- Closes the gap in a truck's top deck behind a sensor post, so that the deck can be lifted off with the post standing.
- Datum: the middle of the post's rear face, at the height of the deck's flat top; distances run rearward.
- Post: 90 mm wide, with two M4 threads 20 mm above the datum, 25 mm each side of the middle.
- Deck: a notch 92 mm wide, open to the rear, lets it pass the post. Its flat top ends 9 mm behind the datum. From there its sloping sides leave a gap that widens from 194 mm each side of the middle to 335 mm, at 91 mm back. They fall by 28 mm over that length.
- A plastic hood slides out rearward underneath, 41 mm below the datum at 93 mm back. Its top rises toward its front edge, which is 32 mm below the datum.
- Load: a hand leaning on it. 300 a year.

The part must belong to the post and not to the deck, or the deck would be trapped. So it is a single folded sheet, with three stiffeners welded on, and its tab screws to the post's rear face.

The cover face is a trapezium, 368 mm wide in front and 656 mm behind. It falls 28 mm over 80 mm, which carries the deck's slopes round the back as a hip. Its front edge stands 4 mm behind the deck's flat top, so the deck lifts without catching.

The tab is 88 mm wide, just inside the post's width, and rises to 32 mm above the deck. Two 4.5 mm holes take the screws. One fold joins tab and face.

In plain 3 mm DC01 the face is too weak for a hand near its outer corners. 200 N at 250 mm from the middle bends the sheet beside the tab with 200 N x 206 mm = 41 Nm. On a section of 85 x 3 mm that is about 320 MPa, and DC01 yields at 280 MPa at most, so the corner bends for good and sags onto the hood. So a steel flat 20 x 3 mm, 360 mm long, is stitch-welded upright under the face, 5 mm behind its front edge. That brings the stress there to about 100 MPa. The flat alone leaves the corner's twist to the narrow fold, 200 N x 250 mm = 50 Nm. On 88 x 3 mm that is about 190 MPa in shear, which together with the bending counts as about 350 MPa. So the sheet is S355MC, which yields at 355 MPa at least. As that alone leaves no margin, two upright gussets, 25 x 25 x 3 mm, are welded between tab and face, on top, 36 mm each side of the middle. They reach back over the flat and carry the twist past the fold, with about 18 Nm or 60 MPa in the more loaded one. The flat stays 6 mm above the path of the hood's front edge.

At the rear the face's underside is about 10 mm above the closed hood. The hood's higher front edge passes it with only 1 mm to spare, so the hood can slide out with this part in place, but must be kept level. Welding can pull the corners down into that gap, so the face is straightened afterwards.

The model, in CadQuery, has the sheet, the flat and both gussets as one solid:

```python
"""Deck tail. The deck's hip, screwed to the post. Folded from 3 mm S355MC, with a flat and two gussets welded on.
Drawn at its place in the truck: X runs forward, Y to the left, Z up from the floor. The brief's datum is at (-1087, 0, 1035)."""

import math
import cadquery as cq

SIDES = (-1, 1)
CLEAR = {3: 3.4, 4: 4.5, 5: 5.5, 6: 6.6, 8: 9, 10: 11, 12: 13.5, 16: 17.5, 20: 22}
DECK_T, TAIL_SCREWS = 3, [(s * 25, 1055) for s in SIDES]
DECK_TOP, DECK_X, DECK_HALF, DECK_SLOPE, DECK_HIP = 1035, (-1100, -676), 190, 11, (-1180, 335)
POST_X = (-1087, -1027)
POST_HALF = 45
FLAT = (5, 20, 360)  # under the face: distance behind its front edge, height and length
GUSSET, GUSSET_Y = 25, 36  # on top, past the fold
BEND = 3  # inner radius


def deck_height(y):
    return DECK_TOP - (abs(y) - DECK_HALF) * math.tan(math.radians(DECK_SLOPE))


rear, (hip_x, hip_y), back = DECK_X[0], DECK_HIP, POST_X[0] - DECK_T
run, drop = rear - hip_x, DECK_TOP - deck_height(hip_y)
pitch = math.atan2(drop, run)


def fall(x):
    """Height of the sloping face at x."""
    return DECK_TOP + (x - rear) * drop / run


# Folded strip: upright against the post, then down the slope
end, screw_edge = rear - 4, TAIL_SCREWS[0][1] + 12
inner = (back, fall(back))
outer = (POST_X[0], fall(POST_X[0]) - DECK_T / math.cos(pitch))
part = (
    cq.Workplane("XZ")
    .polyline([
        (back, screw_edge),
        inner,
        (end, fall(end)),
        (end + DECK_T * math.sin(pitch), fall(end) - DECK_T * math.cos(pitch)),
        outer,
        (POST_X[0], screw_edge),
    ])
    .close()
    .extrude(POST_HALF - 1, both=True)
)
for (x, z), r in ((inner, BEND), (outer, BEND + DECK_T)):
    part = part.edges("|Y").edges(cq.selectors.NearestToPointSelector((x, 0, z))).fillet(r)

# Sheet under a sloping face
slope = cq.Plane(origin=(rear, 0, DECK_TOP), xDir=(0, 1, 0), normal=(-math.sin(pitch), 0, math.cos(pitch)))
length, front_half, hip_half = math.hypot(run, drop), DECK_HALF - 6, hip_y - 7
flap = (
    cq.Workplane(slope)
    .polyline([(front_half, 0), (hip_half, length), (-hip_half, length), (-front_half, 0)])
    .close()
    .extrude(-DECK_T)
)
part = part.union(flap)

# Flat and gussets are as thick as the sheet, and drawn 1 into it, so that all is one solid
ahead, behind, toe = rear - FLAT[0], rear - FLAT[0] - DECK_T, back - GUSSET
low, top = fall(behind) - DECK_T - FLAT[1], fall(back) + GUSSET
flat = (
    cq.Workplane("XZ")
    .polyline([(ahead, fall(ahead) - 2), (behind, fall(behind) - 2), (behind, low), (ahead, low)])
    .close()
    .extrude(FLAT[2] / 2, both=True)
)
part = part.union(flat)
for s in SIDES:
    gusset = (
        cq.Workplane("XZ", origin=(0, s * GUSSET_Y, 0))
        .polyline([(back + 1, fall(back) - 1), (back + 1, top), (back, top), (toe, fall(toe) + 3), (toe, fall(toe) - 1)])
        .close()
        .extrude(DECK_T / 2, both=True)
    )
    part = part.union(gusset)

screws = cq.Workplane("YZ", origin=(back, 0, 0)).pushPoints(TAIL_SCREWS).circle(CLEAR[4] / 2).extrude(DECK_T)
result = part.cut(screws)
```
